The alignment microscope of our mask aligner is moved front to back by a rack and pinion. This shaft joins the pinion to the operator's knob.

Distances run along the shaft from the middle of the pinion, positive toward the knob.

- Pinion: stainless steel, 18 teeth of module 0.5, 8 mm wide, 5 mm bore. It must not slip.
- Inner bearing: a 5 mm reamed hole in the aluminium saddle, from −4 to −40.
- Outer bearing: a 5 mm hole in an aluminium bush, from 56.6 to 75.5. Between pinion and bearing the bush is 7 mm inside.
- Knob: 13.5 mm diameter, starting at 76, with a 5 mm hole 10 mm deep and a radial set screw.

Shaft and pinion go in together from the knob's side. The 32 mm of travel takes a little over one turn. Against the end stop, fingers may apply 15 N × 6.75 mm = 0.1 N m. Indoor use; 40 a year.

Every bore that fits this shaft is 5 mm, so it can be almost plain: a sawn length of stainless steel 303, ground between wheels. Only the pinion needs a different fit.

The pinion is too small for a set screw. Its teeth go down to 7.75 mm diameter, which leaves (7.75 − 5) / 2 = 1.4 mm of wall over the bore. It is pressed on instead, over a seat 8 mm long and 5.03 mm in diameter.

The rest is 4.97 mm. That gives 0.03 mm of play in both bearings, and lets the pinion slide freely along the short end until it meets its seat.

The shaft runs from −12 to 85, 97 mm in all. The inner end has 8 mm in its bearing, close beside the pinion, where the tooth force acts. The outer end reaches 9 mm into the knob, past its set screw and 1 mm short of the full depth.

Strength is ample: 0.1 N m gives about 4 MPa in torsion.

CAD program (FreeCAD, mm):

```python
"""Scan shaft. The pinion is pressed onto the seat at its origin."""

import FreeCAD as App
import Part
from FreeCAD import Vector

SCAN_W = 8

shaft = Part.makeCylinder(4.97 / 2, 12 + 85, Vector(0, 0, -12))
seat = Part.makeCylinder(5.03 / 2, SCAN_W, Vector(0, 0, -SCAN_W / 2))
piece = shaft.fuse(seat).removeSplitter()

result = piece
Part.show(result)
```
